Cover the top of the front end beam on the left-hand gantry of a milling machine. You are looking from the aisle; left and right are measured from the gantry's middle, heights from the frame's top.

The beam is 192 mm from front to back. Behind it the frame is open and a carriage travels there, so nothing may overhang. The frame ends 1,300 mm to the right. On the left another cover begins at 960 mm, its top 43 mm above the frame, and the two should look like one surface.

In the beam's front wall is a hatch, whose upper edge is 60 mm below the frame's top. It must come off without disturbing your part. The front wall can be tapped. Between it and the aisle stands a fixed guard, its top 30 mm below the frame's top and its rear edge 56 mm in front of the wall.

It sees chips, dust and an occasional hand, no real load. Two a year.

At two a year and with no load, this is a folded sheet: 3 mm DC01, laser-cut, bent and powder-coated, with no tooling.

The top is level with the neighbouring cover. The rear and right-hand flanges are 43 mm deep, so they stand on the frame and hold the top at that height without any support underneath. The left end has no flange and stops 2 mm short of the other cover, which leaves only a narrow seam.

The front flange is 100 mm deep. It hangs over the beam's front wall and ends 57 mm below the frame's top, 3 mm above the hatch. Two 7 mm holes, 800 mm left and right of the middle, take M6 screws into that wall. They sit 10 mm below the guard's top, with 47 mm between their heads and its edge, so they are reached from the aisle over the guard, with an L-shaped hexagon key.

From front to back it measures 195 mm: the beam plus the front sheet's thickness, so the rear stays flush. The corners are left open, which saves welding.

The part in CadQuery (millimetres):

```python
"""End strip left."""

from math import radians, sin
import cadquery as cq


def pair(half, about=0):
    return (about - half, about + half)


SEAM = 2
OPEN_X, OPEN_Y, FRAME_X, FRAME_Y, FRAME_TOP = 960, 2082, 1300, 2274, 1000
SKIN = 3
BEARER = 40
COVER_Z = FRAME_TOP + BEARER
STRIP_SCREWS = [(x, 960) for x in pair(800 / 2)] if False else [(x, 960) for x in pair(800)]


def flange(a, b, t, deep):
    """A flange folded down from the edge a to b of a sheet whose top is z = 0 and that lies left of that edge; it stands 2 t further out."""
    edge = cq.Vector(*b) - cq.Vector(*a)
    way = edge.normalized()
    plane = cq.Plane(origin=(*a, 0), xDir=(way.y, -way.x, 0), normal=(-way.x, -way.y, 0))
    s = sin(radians(45))
    return (
        cq.Workplane(plane)
        .moveTo(2 * t, -deep)
        .lineTo(2 * t, -2 * t)
        .threePointArc((2 * t * s, 2 * t * (s - 1)), (0, 0))
        .lineTo(0, -t)
        .threePointArc((t * s, t * (s - 2)), (t, -2 * t))
        .lineTo(t, -deep)
        .close()
        .extrude(-edge.Length)
    )


def make_end_strip():
    """Over the front end beam; built with its top on z = 0 and its front on y = 0, for the right-hand gantry. It is mirrored below for the left: seen from the aisle, +x is then to the left."""
    t, wide, high = SKIN, FRAME_Y + SKIN - OPEN_Y, BEARER + SKIN
    x0, x1 = 2 * t - FRAME_X, OPEN_X - SEAM
    screws = [(x, z - COVER_Z - t) for x, z in STRIP_SCREWS]
    return (
        cq.Workplane("XY")
        .box(x1 - x0, wide - 4 * t, t, centered=False)
        .translate((x0, 2 * t, -t))
        .union(flange((x0 + t, 2 * t), (x1, 2 * t), t, 100))
        .union(flange((x1, wide - 2 * t), (x0 + t, wide - 2 * t), t, high))
        .union(flange((x0, wide - 3 * t), (x0, 3 * t), t, high))
        .cut(cq.Workplane("XZ").pushPoints(screws).circle(7 / 2).extrude(-t))
    )


result = make_end_strip().mirror("XZ")
```
